- Holds the lower end of a fall-arrest belt to the front of a lifter's carriage.
- The belt is 48 mm wide and 1.2 mm thick. It comes from above and ends in a sewn loop.
- Datum: a level line on the carriage's 12 mm steel plate with two M8 threads, 68 mm apart. The loop's seam starts 40 mm above it.
- Room: the plate is 160 mm wide and ends 31 mm above the line; another plate starts 25 mm below it. Servers may stand 39 mm in front.
- Load in a catch, assumed at twice the lifted weight: 5.3 kN upwards, spread over the belt's width.
- The belt must lie free, not be pinched or cut.
- Yearly need: 600.

A bar through the loop, screwed down at both ends, loads the webbing evenly and can be undone for a new belt. It is S355 flat bar, 92 × 24 × 10 mm, with two 9 mm holes 68 mm apart. Between the screws' 16 mm washers 52 mm are free for the 48 mm belt.

The belt pulls along the bar's 24 mm side. With 5.3 kN spread over 48 mm, the middle carries 2,650 × (34 − 12) = 58 Nm, about 71 MPa with its rounded edges allowed for.

Standard 25 × 10 mm flat has nearly sharp corners, so it is milled to 24 mm and its edges are rounded by 4 mm, since the belt bends round them under load. Washers of 1.6 mm under the bar leave the 1.2 mm belt free behind it. The price is that a hard catch also bends the screws, so a drop test must confirm them.

The bar is sawn, milled, drilled and tumbled, which removes burrs that could cut webbing. Zinc plating adds little thickness.

The part in FreeCAD (millimetres):

```python
"""Belt clamp. A round-edged bar through the belt's sewn loop; it stands on two washers.
The origin is the bar's middle, 6.6 in front of the carriage's plate. Z runs along the brief's level line, Y up and X towards the plate."""

import FreeCAD as App
import Part
from FreeCAD import Vector

CLAMP = (92, 24, 10)
CLAMP_R = 4
CLAMP_PITCH = 68

clamp = Part.makeBox(
    CLAMP[2], CLAMP[1], CLAMP[0],
    Vector(-CLAMP[2] / 2, -CLAMP[1] / 2, -CLAMP[0] / 2),
)
long_edges = [e for e in clamp.Edges if abs(e.BoundBox.ZLength - CLAMP[0]) < 0.01]
clamp = clamp.makeFillet(CLAMP_R, long_edges)

holes = [
    Part.makeCylinder(9 / 2, 2 * CLAMP[2], Vector(-CLAMP[2], 0, z), Vector(1, 0, 0))
    for z in (-CLAMP_PITCH / 2, CLAMP_PITCH / 2)
]

result = clamp.cut(holes)
Part.show(result)
```
